At the far end of a carriage conveyor, the chain turns round a free-running wheel on this upright shaft. Heights count from the carriages' top face. Two self-aligning bearings with 35 mm bores hold the shaft by set screws, their middles at +29 and -1,632.5 mm. The lower one's inner ring ends at -1,607.1 mm, and must also carry the weight of shaft and wheel, about 200 N, without relying on those screws.

The wheel's hub has a 35 mm bore and reaches from -84 to -39 mm. It has a keyway for a 10 x 8 mm key and a 6 mm cross hole at -73 mm that fixes its height. The chain pulls sideways at -44 mm with 440 N, and up to 1,100 N in a jam, at 14 rpm. One per conveyor, four a year.

Both bearings and the hub want 35 mm, so the shaft is plain bright 304 bar at that size, sawn to 1,705 mm with nothing turned down. It ends at +52 and -1,653 mm, just beyond the bearings' rings.

The wheel hangs 73 mm below the upper bearing. In a jam the bending there is about 1,100 x 73 = 80,000 Nmm less a little. On the 2,980 mm³ left beside the hub's cross hole that is under 27 MPa, and the shaft gives about 0.2 mm at the wheel.

One keyway, 40 mm long and 5 mm deep, lies within the hub. Two 6 mm holes take spring pins. The one at -73 mm fixes the hub's height. The other, at -1,604.1 mm, is set so that its pin rests on the lower bearing's ring and carries the weight. The top end has an M10 thread.

The model, in FreeCAD:

```python
"""Idler shaft."""

import FreeCAD as App
import Part
from FreeCAD import Vector

TOP = 1660
CHAIN_Z = -44
WHEEL_T = 10
HUB_L = 45
HUB_Z = CHAIN_Z - WHEEL_T / 2
HUB_SCREW_Z = -24
CROSS_PIN_D = 6
SHAFT_D, SHAFT_FOOT, SHAFT_EDGE, DRIVE_TOP, IDLER_TOP = 35, 7, 0.5, 59, 52
CENTRE_TAP_L, CENTRE_DRILL_L = 20, 26  # M10 in the top end
KEY_W, KEY_H, KEY_SEAT, HUB_KEY_L, BUSH_KEY_L = 10, 8, 5, 40, 32  # DIN 6885
HUB_KEY_Z = HUB_Z + WHEEL_T - HUB_L / 2
INSERT_RING = (-6.5, 36.4)
FOOT_Z = 16.5
HUB_PIN_Z, FOOT_PIN_Z = HUB_Z + HUB_SCREW_Z, FOOT_Z - TOP + INSERT_RING[1] + CROSS_PIN_D / 2
COARSE = {3: 0.5, 4: 0.7, 5: 0.8, 6: 1, 8: 1.25, 10: 1.5, 12: 1.75}


def blind_thread(d, tapped, drilled):
    """What drill and tap take out below z = 0."""
    core = (d - COARSE[d]) / 2
    tap = Part.makeCylinder(d / 2, tapped, Vector(0, 0, -tapped))
    drill = Part.makeCylinder(core, drilled, Vector(0, 0, -drilled))
    return tap.fuse(drill).removeSplitter()


def key_seat(z, length):
    """What the cutter takes out for a round-ended key about height z."""
    x, r = SHAFT_D / 2 - KEY_SEAT, KEY_W / 2
    low, high = z - length / 2 + r, z + length / 2 - r
    outline = Part.Wire([
        Part.LineSegment(Vector(x, r, low), Vector(x, r, high)).toShape(),
        Part.Arc(Vector(x, r, high), Vector(x, 0, high + r), Vector(x, -r, high)).toShape(),
        Part.LineSegment(Vector(x, -r, high), Vector(x, -r, low)).toShape(),
        Part.Arc(Vector(x, -r, low), Vector(x, 0, low - r), Vector(x, r, low)).toShape(),
    ])
    return Part.Face(outline).extrude(Vector(KEY_H, 0, 0))


DRIVE_KEYS = ((HUB_KEY_Z, HUB_KEY_L), (DRIVE_TOP - 2 - BUSH_KEY_L / 2, BUSH_KEY_L))  # middle, length
IDLER_KEYS = DRIVE_KEYS[:1]
top = IDLER_TOP
keys = IDLER_KEYS

part = Part.makeCylinder(SHAFT_D / 2, TOP + top - SHAFT_FOOT, Vector(0, 0, SHAFT_FOOT - TOP))
part = part.makeChamfer(SHAFT_EDGE, [e for e in part.Edges if isinstance(e.Curve, Part.Circle)])
part = part.cut(blind_thread(10, CENTRE_TAP_L, CENTRE_DRILL_L).translated(Vector(0, 0, top)))
for z, length in keys:
    part = part.cut(key_seat(z, length))
for z in (HUB_PIN_Z, FOOT_PIN_Z):
    part = part.cut(Part.makeCylinder(CROSS_PIN_D / 2, 2 * SHAFT_D, Vector(0, -SHAFT_D, z), Vector(0, 1, 0)))

result = part
Part.show(result)
```
